Side plate of a steered wheel's fork, on the brake side. Origin on the axle, x forward, y up, z = 0 on the face toward the wheel.

- Axle: spigot 169.85 across, 17 long; eight M12 threads on a 204 circle, the first on x. It brings 39.3 kN upward.
- Top plate at y = 270: M12 screws at x = ±60 and ±120, a 10 mm dowel at x = 145, all at z = 22.5.
- Two spacer bars with M12 end threads at (±170, 250).
- Brake cover, outside: flange 230 × 8, to lie flush; spigot 169.85 × 8; four M6 screws on the 204 circle, midway between M12s.
- Hub oil plug, radius 154: reached straight below the axle and, forward, at y = -40.
- Brake lead, 4 mm: leaves rearward at y = 39, z = 22.5 through an M16 × 1.5 gland; M4 clamp thread in the rear edge at y = 150, z = 17.5.

Stay above y = -180; a reducer starts at x = -249. 200 a year.

Stress is no issue: 39.3 kN over the metal beside the cover's recess is about 6 MPa. The neighbours set the thickness: 17 mm for the axle's spigot, 16 for the cover's flange and spigot, and 12 between them make 45 mm.

At 200 a year the plate is flame-cut from S355, faced on both sides and milled. One 170 mm bore takes the axle's spigot from inside and the cover's from outside. The 12 mm left between them lets the brake lead out through a 14.5 mm hole to the rear edge.

The outline is a 190 mm radius carried straight up to the top plate, which leaves 10 mm of metal outside the counterbores for the spacer bars. It is cut flat at y = -170. Two 16 mm holes reach the oil plug. Outer edges and open hole mouths are chamfered 0.5.

The part in FreeCAD (millimetres):

```python
"""Idle fork plate."""

import math

import FreeCAD as App
import Part
from FreeCAD import Vector


class Holes:
    def __init__(self, kind, size, at, way, depth, through, sunk, pitch=0):
        self.kind = kind
        self.size = size
        self.at = at
        self.way = way
        self.depth = depth
        self.through = through
        self.sunk = sunk
        self.pitch = pitch


DOWN = (0, 0, -1)
PITCH = {3: 0.5, 4: 0.7, 5: 0.8, 6: 1, 8: 1.25, 10: 1.5, 12: 1.75, 16: 2}  # ISO 261 coarse
CLEAR = {3: 3.4, 4: 4.5, 5: 5.5, 6: 6.6, 8: 9, 10: 11, 12: 13.5, 16: 17.5}  # ISO 273 medium
COUNTERBORE = {3: 6.5, 4: 8, 5: 10, 6: 11, 8: 15, 10: 18, 12: 20, 16: 26}
FINE = 1.5  # pitch of the gland and plug threads
LEAD_IN = 0.8  # of milled bores
EDGE_BREAK = 0.5


def polar(r, angle, *z):
    return (r * math.cos(math.radians(angle)), r * math.sin(math.radians(angle)), *z)


def circle_of(r, count, z, start=0):
    return [polar(r, start + 360 * k / count, z) for k in range(count)]


def tapped(size, at, way, depth, through=False, sunk=0, pitch=None):
    return Holes("tap", size, at, way, depth, through, sunk, pitch or PITCH[size])


def clearance(size, at, way, depth, sunk=0):
    return Holes("clear", size, at, way, depth, True, sunk)


def reamed(size, at, way, depth, through=False):
    return Holes("ream", size, at, way, depth, through, 0)


def drilled(size, at, way, depth, through=False):
    return Holes("drill", size, at, way, depth, through, 0)


WHEEL_D = 500
AXLE_Z = WHEEL_D / 2
OIL_PLUG_R = 154
OIL_LEVEL = -40
OIL_ACCESS_D = 16
FORK_IN, FORK_T, FORK_R, FORK_FOOT = 135, 45, 190, 170
PLATE_Z = 520
FORK_TOP = PLATE_Z - AXLE_Z
BAR = 40
BAR_Y = FORK_R - BAR / 2
FORK_SCREW_Y, FORK_DOWEL_Y, DOWEL, DOWEL_L = (60, 120), 145, 10, 24  # one dowel in each fork plate, at opposite corners of the fork
M12_SINK = 13
IDLE_SCREW_R = 102
IDLE_SCREWS = 8
IDLE_SPIGOT_D = 170
LEAD_Y, LEAD_D = 39, 14.5  # the brake lead's straight way to the idle fork plate's rear edge
BRAKE_FLANGE_D = 230
BRAKE_FLANGE_T = 8
BRAKE_COVER_SCREWS = 4
BRAKE_LEAD_D = 4
CLAMP_REACH = 7.5
BRAKE_CLAMP_X = -143
BRAKE_CLAMP_Z = 400
BRAKE_THREAD = 16


def core_d(size, pitch):
    """The tap drill."""
    return round(size - pitch + 0.01, 1)


def ream_drill(size):
    return round(size - 0.2, 1)


def mouth_d(holes):
    """The diameter at which a plain or counterbored hole starts."""
    if holes.kind == "clear":
        return (COUNTERBORE if holes.sunk else CLEAR)[holes.size]
    return holes.size


def sink(part, d, depth, at=(0, 0, FORK_T), way=DOWN):
    return part.cut(Part.makeCylinder(d / 2, depth, Vector(*at), Vector(*way)))


def lead_in(part, d, z):
    """Chamfers the mouth of the bore d, at the height z."""
    rims = [e for e in part.Edges if isinstance(e.Curve, Part.Circle) and abs(e.CenterOfMass.z - z) < 0.01]
    return part.makeChamfer(LEAD_IN, [rim for rim in rims if abs(2 * rim.Curve.Radius - d) < 0.01])


def break_outline(part, *heights):
    """Chamfers the outline of the face at each height."""
    return part.makeChamfer(EDGE_BREAK, [e for e in part.Edges if any(abs(e.CenterOfMass.z - z) < 0.01 for z in heights)])


def drill(part, *patterns):
    """Cuts hole patterns into the part."""
    for holes in patterns:
        for at in holes.at:
            part = sink(part, CLEAR[holes.size] if holes.kind == "clear" else holes.size, holes.depth, at, holes.way)
            if holes.kind == "tap" and not holes.through:
                part = sink(part, core_d(holes.size, holes.pitch), holes.depth + 3 * holes.pitch, at, holes.way)
            if holes.kind == "ream" and not holes.through:
                part = sink(part, ream_drill(holes.size), holes.depth + 1, at, holes.way)
            if holes.sunk:
                part = sink(part, COUNTERBORE[holes.size], holes.sunk, at, holes.way)
    return part


def break_mouths(part, *patterns):
    """Chamfers the mouths of holes that lie open to the hand."""
    for holes in patterns:
        r = mouth_d(holes) / 2
        for at in holes.at:
            part = part.cut(Part.makeCone(r + EDGE_BREAK, r - EDGE_BREAK, 2 * EDGE_BREAK, Vector(*at), Vector(*holes.way)))
    return part


def fork_outline():
    foot_x = math.sqrt(FORK_R ** 2 - FORK_FOOT ** 2)
    top_right, top_left = Vector(FORK_R, FORK_TOP, 0), Vector(-FORK_R, FORK_TOP, 0)
    left, right = Vector(-FORK_R, 0, 0), Vector(FORK_R, 0, 0)
    foot_left, foot_right = Vector(-foot_x, -FORK_FOOT, 0), Vector(foot_x, -FORK_FOOT, 0)
    edges = [
        Part.LineSegment(top_right, top_left).toShape(),
        Part.LineSegment(top_left, left).toShape(),
        Part.Arc(left, Vector(*polar(FORK_R, 210, 0)), foot_left).toShape(),
        Part.LineSegment(foot_left, foot_right).toShape(),
        Part.Arc(foot_right, Vector(*polar(FORK_R, -30, 0)), right).toShape(),
        Part.LineSegment(right, top_right).toShape(),
    ]
    return Part.Face(Part.Wire(edges))


FORK_EDGE_HOLES = [tapped(12, [(side * y, FORK_TOP, FORK_T / 2) for y in FORK_SCREW_Y for side in (-1, 1)], (0, -1, 0), 27),
                   reamed(DOWEL, [(FORK_DOWEL_Y, FORK_TOP, FORK_T / 2)], (0, -1, 0), DOWEL_L / 2)]
FORK_BAR_HOLES = clearance(12, [(side * BAR_Y, FORK_TOP - BAR / 2, FORK_T) for side in (-1, 1)], DOWN, FORK_T, sunk=M12_SINK)
RECESS_FLOOR = FORK_T - BRAKE_FLANGE_T
IDLE_PLATE_HOLES = clearance(12, circle_of(IDLE_SCREW_R, IDLE_SCREWS, RECESS_FLOOR), DOWN, RECESS_FLOOR, sunk=M12_SINK)
BRAKE_COVER_THREADS = tapped(6, circle_of(IDLE_SCREW_R, BRAKE_COVER_SCREWS, RECESS_FLOOR, 180 / IDLE_SCREWS), DOWN, 12)
OIL_ACCESS = drilled(OIL_ACCESS_D, [polar(OIL_PLUG_R, angle, FORK_T) for angle in (-90, math.degrees(math.asin(OIL_LEVEL / OIL_PLUG_R)))], DOWN, FORK_T, through=True)
LEAD_THREAD = tapped(BRAKE_THREAD, [(-FORK_R, LEAD_Y, FORK_T / 2)], (1, 0, 0), 10, through=True, pitch=FINE)
LEAD_WAY = drilled(LEAD_D, LEAD_THREAD.at, LEAD_THREAD.way, FORK_R - math.sqrt((IDLE_SPIGOT_D / 2) ** 2 - (LEAD_Y + LEAD_D) ** 2), through=True)
BRAKE_CLAMP_THREAD = tapped(4, [(-FORK_R, BRAKE_CLAMP_Z - AXLE_Z, BRAKE_LEAD_D / 2 + CLAMP_REACH - BRAKE_CLAMP_X - FORK_IN)], (1, 0, 0), 9)

plate = fork_outline().extrude(Vector(0, 0, FORK_T))
plate = break_outline(plate, 0, FORK_T)
plate = sink(plate, IDLE_SPIGOT_D, FORK_T)
plate = sink(plate, BRAKE_FLANGE_D + 1, BRAKE_FLANGE_T)
plate = lead_in(plate, BRAKE_FLANGE_D + 1, FORK_T)
for z in (0, RECESS_FLOOR):
    plate = lead_in(plate, IDLE_SPIGOT_D, z)
plate = drill(plate, IDLE_PLATE_HOLES, BRAKE_COVER_THREADS, BRAKE_CLAMP_THREAD, FORK_BAR_HOLES, *FORK_EDGE_HOLES)
plate = drill(plate, OIL_ACCESS, LEAD_THREAD, LEAD_WAY)
plate = break_mouths(plate, OIL_ACCESS, FORK_BAR_HOLES)

result = plate
Part.show(result)
```
